Sewn panels are hung one by one over a painted aluminium saddle, and must not creep off as the stack grows.

1. The saddle has an upper and a lower lip. Each offers a flat 20 mm wide and 765 mm long, next to a rounded fold.
2. The upper flat slopes by 27°. The lower one faces down, and the panels hang past it.
3. The stack presses on it with up to 150 N, spread along its length.
4. The facing touches sewn panels: no stains, no sharp edges.
5. Dry indoor air with textile lint.
6. One for each lip, 120 a year.

On a 27° slope cloth holds only if its friction exceeds tan 27° = 0.51. Smooth paint can't be trusted for that, but rubber can, so the upper lip gets a rubber facing. It must be a non-staining, non-marking grade, as common black sheet can mark light cloth.

The strip drawn for the lower lip grips nothing. The panels leave the saddle at the lower fold, whose outer radius is 6 mm, and hang 6 - 9 × sin 27° = 1.9 mm clear of the strip. A thicker strip would reach them only from 6 / sin 27° - 6 = 7.2 mm on, and then with no more than its edge. So no strip on that flat does any good, yet the brief asks for one on each lip. The choice is the lead engineer's: leave the lower one off and order 60 a year, which is the better way, or keep to 120, half of which hold nothing. The strip itself is the same either way.

The rubber holds only the lowest panel. Those above lie cloth on cloth at the same slope, and the facing can't stop them creeping. How high a stack stays put must still be tried with the most slippery cloth; if it creeps, it has to be taken off sooner.

The load is light: 150 N over 20 × 765 mm is 0.01 MPa. Thickness is therefore a matter of handling and grip, and 3 mm sheet lies flat and is easy to glue straight.

The strip covers the whole flat and stops where the fold's radius begins. Carried onto the curve, its edge would tend to peel. It is a plain rectangle cut from sheet, the same for both lips, with glue over its full face and no screw heads to mark the panels.

The part in FreeCAD (millimetres):

```python
"""Saddle strip."""

import FreeCAD as App
import Part
from FreeCAD import Vector


def about(size, middle=0):
    return middle - size / 2, middle + size / 2


SADDLE_L = 765
SADDLE_LIP = 26
SADDLE_T = 3
STRIP_T = 3
STRIP_W = SADDLE_LIP - 2 * SADDLE_T


def block(x, y, z):
    corner = Vector(min(x), min(y), min(z))
    return Part.makeBox(abs(x[1] - x[0]), abs(y[1] - y[0]), abs(z[1] - z[0]), corner)


part = block(about(STRIP_W), about(SADDLE_L), (0, STRIP_T))

result = part
Part.show(result)
```
